- Ties the two sides of a washstand together at the top rear, supports the top, and anchors the cabinet to the wall.
- Sides: 660 mm apart. Each has a dovetail socket 20 mm wide (16.6 mm at its mouth) and 12 mm deep, 11 mm down from the top, centred 22 mm ahead of the back panel.
- Height available: 23.5 mm, between the drawer and the top.
- Two bearers, 44 mm wide, run forward along the sides. Their 11 mm thick ends reach 11.5 mm under the rail, to 32.5 mm ahead of the back panel.
- Tap nut: 50 mm across, centred 55 mm ahead of the back panel and 185 mm right of centre.
- Top: pine boards, their grain running from side to side. It is screwed fast 381 mm ahead of the back panel and swells rearward from there, taking the tap with it.
- Wall studs: 406 mm apart. The fitter uses 5 mm screws with 10 mm heads and drives them from the front. The pair needn't be central.
- Loads: 500 N down at mid-length; about 60 N of pull on the two wall screws.
- Humid room; 200 a year.

The tap's nut comes within 30 mm of the back panel, while the bearers call for a rail 44 mm deep. So the rail is 44 mm at its ends and cut back by 20 mm over a length of 560 mm. The 24 mm waist clears the nut by 6 mm and ends before the bearers.

The swelling of the top calls for that room. From the top's front screws to the nut there are 381 − 55 = 326 mm of pine, which swell by about 1%, or 3 mm, when the wood takes up 4% more moisture. A 28 mm waist would clear the nut by only 2 mm, and the nut would then press on the rail. At 24 mm, 3 mm stay free.

At 22 mm thick, the waist carries 500 N at 500 × 660 / 4 / (24 × 22² / 6) = 43 MPa. Maple breaks at about 100 MPa, so it is maple, sealed with varnish.

Half-thickness dovetails drop in from above and stop the sides from spreading. A rebate under the front edge takes the bearers' ends.

The wall holes are 5.5 mm wide and 406 mm apart, shifted 20 mm to the right. The right-hand one is then 38 mm beside the tap, and 38 − 25 − 5 = 8 mm stays free between nut and screw head. The blank is sawn, routed from both faces and drilled in a jig.

The part in CadQuery (millimetres):

```python
"""Rear rail. The plumbed-in stand is screwed to the wall through it.

Y points to the front and X to the left; the back panel lies at Y = -22, and Z = 0 is the underside.
"""

from math import radians, tan
import cadquery as cq

WIDTH = 700
STOCK = 20
FIT = 0.2
INNER = WIDTH / 2 - STOCK
BONE_R, BONE_IN = 1.6, 1  # dog-bones, which clear the inside corners of small joints
RAIL_W, RAIL_T, LAP = 44, 22, 12
RAIL_TAIL_W = 20
WAIST_L, WAIST_D, WAIST_R = 560, 20, 8  # the rear rail is cut back for the tap's nut, which moves as the top swells
WALL_HOLE, WALL_PITCH = 5.5, 406  # for the fitter's 5 mm screws, into studs at 16 in centres
WALL_SHIFT = 20  # the pair lies off centre, so that screw and driver pass the tap's nut
WALL_X = [WALL_SHIFT + s * WALL_PITCH / 2 for s in (-1, 1)]
TAIL_L = 12
TAIL_ANGLE = 82


def tail_neck(width):
    return width - 2 * TAIL_L / tan(radians(TAIL_ANGLE))


tail_w = RAIL_TAIL_W - FIT
neck = tail_neck(tail_w)

# Lap dovetails at the ends tie the sides together
upper = cq.Workplane("XY", origin=(0, 0, RAIL_T / 2))
tail = (
    upper.polyline([
        (INNER, -neck / 2),
        (INNER + TAIL_L, -tail_w / 2),
        (INNER + TAIL_L, tail_w / 2),
        (INNER, neck / 2),
    ])
    .close()
    .extrude(RAIL_T / 2)
)
bones = (
    upper.rarray(2 * (INNER + BONE_IN), neck + 2 * BONE_IN, 2, 2)
    .circle(BONE_R)
    .extrude(RAIL_T / 2)
)

# the bearers' ends lie under the rebated front edge
rebate = (
    cq.Workplane("XY")
    .box(2 * INNER, LAP, RAIL_T / 2, centered=(True, False, False))
    .translate((0, RAIL_W / 2 - LAP, 0))
)

waist = (
    cq.Workplane("XY", origin=(0, RAIL_W / 2, 0))
    .rect(WAIST_L, 2 * WAIST_D)
    .extrude(RAIL_T)
    .edges("|Z")
    .fillet(WAIST_R)
)

rail = (
    cq.Workplane("XY")
    .rect(2 * INNER, RAIL_W)
    .extrude(RAIL_T)
    .union(tail)
    .union(tail.mirror("YZ"))
    .cut(bones)
    .cut(rebate)
    .cut(waist)
)

wall_holes = (
    cq.Workplane("XZ", origin=(0, -RAIL_W / 2, 0))
    .pushPoints([(-x, RAIL_T / 2) for x in WALL_X])
    .circle(WALL_HOLE / 2)
    .extrude(-RAIL_W)
)

result = rail.cut(wall_holes)
```
